At the front of a prosthetic ankle, a steel lug has an open slot that needs a soft bumper, which must also keep grit out of a breather hole while letting air pass as a small piston behind it moves. The slot is 9.6 mm wide with a flat floor, and its two cheeks have round rims of 6.8 mm radius, centred 0.5 mm out from the floor; the bumper mustn't stand out past them. The breather, 2 mm wide, opens in the floor on the slot's middle plane, 1.3 mm to one side of the rims' centre. It gets rain, mud and knocks but no working load. Yearly need: 600.

EPDM stands rain and sunlight and takes knocks, and a piece this small is simply moulded and bonded into the slot.

It is a part-disc of 6.5 mm radius, so it lies 0.3 mm inside the cheeks' rims and the steel takes a hard scrape first. At 9.54 mm wide it just slips into the slot.

A hole straight through would lead grit into the breather. Instead, a channel 2 mm wide and 0.8 mm deep in the flat back starts over the breather and runs 3 mm sideways. There a 1.2 mm hole leads outside. Air has to turn twice, and nothing can be poked straight in. The channel is open toward the slot's floor, so it needs no core.

CAD program (build123d, mm):

```python
"""Lug insert. A rubber bumper, which also shields the breather.

X runs across the slot. The slot's floor lies at Z = -11.5 and faces down; the rims' centre is at Y = -2.7, Z = -12.
"""

from build123d import *

LUG_SLOT = 4.8
LUG_R = 6.8
LUG_AT = (-2.7, -12)
LUG_BROW = -11.5
EYE_VENT, INSERT_VENT = (-4, 2), (-7, 1.2)  # place along Y and diameter: the breather in the slot's floor, and the insert's hole to the outside

back = LUG_BROW - 0.05
with BuildPart() as insert:
    with Locations((0, *LUG_AT)):
        Cylinder(LUG_R - 0.3, 2 * LUG_SLOT - 0.06, rotation=(0, 90, 0))
    split(bisect_by=Plane.XY.offset(back), keep=Keep.BOTTOM)
    with BuildSketch(Plane.XY.offset(back)):
        SlotCenterPoint((0, (EYE_VENT[0] + INSERT_VENT[0]) / 2), (0, EYE_VENT[0]), 2)
    extrude(amount=-0.8, mode=Mode.SUBTRACT)
    with Locations((0, INSERT_VENT[0], back)):
        Hole(INSERT_VENT[1] / 2)

result = insert.part
```
